- A short stop ring for cross axles in a toy kart. It keeps a wheel's axle in its bearing, centres a strut's foot, and spaces the steering pinion from a bearing.
- Axle: 4.7 mm across the tips, ribs 1.8 mm thick. The ring is pushed along by a child's fingers and stays where it is put.
- Datum, on the steering column: the bearing's end face. The pinion's end lies 4.0 mm from it, with 0.1 mm of that for play. The ring's length therefore sets how deep the pinion meshes.
- Beside the strut's foot there is 4.2 mm between the foot and a rail.
- In other kits it also seats against beam eyes with 16 radial notches, 0.95 mm wide and 0.7 deep, from radius 2.8 to 4.4.
- Thrust: about 2.4 N along the column.
- 1,000,000 a year.

Length comes first: 4.0 mm less 0.1 of play makes 3.9, which also fits beside the strut's foot.

The 2.4 N presses the pinion on the ring and the ring on the bearing's end face, so the grip does not carry it. The grip has to keep the ring, and with it a wheel's axle, in place, yet be easy for fingers. The cross hole pinches two opposite rib tips by 0.05 mm and leaves the other two and the flanks free. The ring then springs slightly oval, where a tight fit all round would have to stretch it. I estimate 10 N to push it along, to be tested.

Outside it is 7 mm, with a shallow V-groove, 0.4 mm deep, for a fingernail. About 0.75 mm of wall remains there over the rib tips.

One face has 16 teeth, 0.7 mm high, that enter a beam's notches. Inside radius 2.9 this face is sunk, because the eye is flat there and would hold the teeth out.

ABS, injection moulded in eight cavities. The tool parts lengthwise to release the groove, and a single slide forms teeth and cross hole.

CAD program (FreeCAD, mm):

```python
"""Half bush."""

import math
import FreeCAD as App
import Part
from FreeCAD import Vector

PITCH, GAP = 8, 0.2
UNIT = PITCH - GAP
HOLE = 4.8
AXLE, RIB = 4.7, 1.8  # 0.05 under the standard across the tips, for a moulded running fit
GRIP, SLACK = 0.05, 0.02  # a cross hole pinches two opposite rib tips and clears the flanks, so that its ring springs oval
PLAY = 0.1
HALF_BUSH, HALF_BUSH_D, HALF_BUSH_GROOVE = UNIT / 2, 7, 0.4
CROWN_TEETH, CROWN_H, CROWN_R, NOTCH = 16, 0.7, 2.8, 0.95  # face teeth, which begin at CROWN_R

AXIS = Vector(0, 0, 1)


def turned(*outline):
    """A body of revolution about z, from its corners (radius, z)."""
    points = [Vector(r, 0, z) for r, z in outline]
    face = Part.Face(Part.makePolygon(points + points[:1]))
    return face.revolve(Vector(), AXIS, 360)


def bar(x, y):
    """A block centred on the z axis, from z = 0 up."""
    return Part.makeBox(x, y, PITCH, Vector(-x / 2, -y / 2, 0))


def cross(width, corner):
    """A cross with round inside corners."""
    body = bar(PITCH, width).fuse(bar(width, PITCH)).removeSplitter()
    inside = [
        e
        for e in body.Edges
        if abs(e.CenterOfMass.x) < width and abs(e.CenterOfMass.y) < width
    ]
    return body.makeFillet(corner, inside)


def cross_hole():
    """Tight on the tips of the ribs along y, and free of those along x."""
    tips = (
        Part.makeCylinder(HOLE / 2, PITCH)
        .common(bar(PITCH, RIB + GAP))
        .fuse(Part.makeCylinder((AXLE - GRIP) / 2, PITCH))
    )
    return cross(RIB + SLACK, 0.5).common(tips)


def crown():
    """The notches between the face teeth of an eye or half bush, from z = 0 up."""
    top = NOTCH - 2 * CROWN_H / math.tan(math.radians(75))
    outline = [(-NOTCH / 2, 0), (NOTCH / 2, 0), (top / 2, CROWN_H), (-top / 2, CROWN_H)]
    points = [Vector(CROWN_R, y, z) for y, z in outline]
    notch = Part.Face(Part.makePolygon(points + points[:1])).extrude(Vector(1.6, 0, 0))
    return [notch.rotated(Vector(), AXIS, i * 360 / CROWN_TEETH) for i in range(CROWN_TEETH)]


def spool(diameter, depth):
    """A grooved ring with face teeth at z = 0; it is sunk inside the teeth, so that they enter those of an eye."""
    r, groove, sunk = diameter / 2, HALF_BUSH - 1.5, CROWN_R + PLAY
    return turned(
        (0, CROWN_H),
        (sunk, CROWN_H),
        (sunk, 0),
        (r, 0),
        (r, groove - 0.8),
        (r - depth, groove),
        (r, groove + 0.8),
        (r, HALF_BUSH),
        (0, HALF_BUSH),
    ).cut(crown())


result = spool(HALF_BUSH_D, HALF_BUSH_GROOVE).cut(cross_hole()).removeSplitter()
Part.show(result)
```
